When the user resets a drill head, each pivot bolt slides along a curved slot, 11 mm wide, in an iron cover, and a bush on the bolt's 7.99 mm neck guides it. The bush rests on the bolt's shoulder: 0.3 mm below that shoulder is the top of a turning gear wheel on an 18 mm sleeve, which the bush must keep from climbing, while the cover lies between 2.2 and 15.2 mm above and a lock washer is clamped on its top face. Gear forces push sideways with about 150 N, the clamping force must not pass through the bush, and 1,600 are wanted each year.

The bush slides on iron now and then under a light load, so it needs moderate hardness and no heat treatment of its own. It is turned complete from 42CrMo4 bar that is sold at 30 HRC.

The stem is 10.94 mm, leaving 0.06 mm in the slot, and the bore is 8.03 mm, leaving 0.04 mm on the neck. Both clearances shift the gear's centre distance, so they are kept small.

A 22 mm flange reaches over the joint between the 18 mm sleeve and its wheel, so neither can climb past it. It is 1.5 mm thick and stays 0.7 mm below the cover. The bush lies loose on its shoulder, so wheel and sleeve could lift it until it meets the cover, 1 mm in all; their straight teeth don't push them up, and their weight keeps them down. The stem ends 14.2 mm above the shoulder, 1 mm short of the cover's top, so the washer bears on the cover alone.

The part in OpenSCAD (millimetres):

```openscad
// Guide bush. Heights are counted from the underside of the drill head's body, which puts the bolt's shoulder at 21.8.

$fn = 96;

edge = 0.5;
cover_top = 37;
slot_w = 11;
idler_top = 21.5;
idler_float = 0.3;
bolt_d = 8;

// the stem guides the bolt and ends below the washer; the flange limits the wheel's climb and stays below the cover
bush_d = slot_w - 0.06;
bush_bore = bolt_d + 0.03;
bush_flange_d = 22;
bush_flange_t = 1.5;
bush_z = idler_top + idler_float;
bush_top = cover_top - 1;

module guide_bush() {
    rotate_extrude()
        polygon([
            [bush_bore / 2, bush_z],
            [bush_flange_d / 2, bush_z],
            [bush_flange_d / 2, bush_z + bush_flange_t],
            [bush_d / 2, bush_z + bush_flange_t],
            [bush_d / 2, bush_top - edge],
            [bush_d / 2 - edge, bush_top],
            [bush_bore / 2, bush_top]
        ]);
}

guide_bush();
```
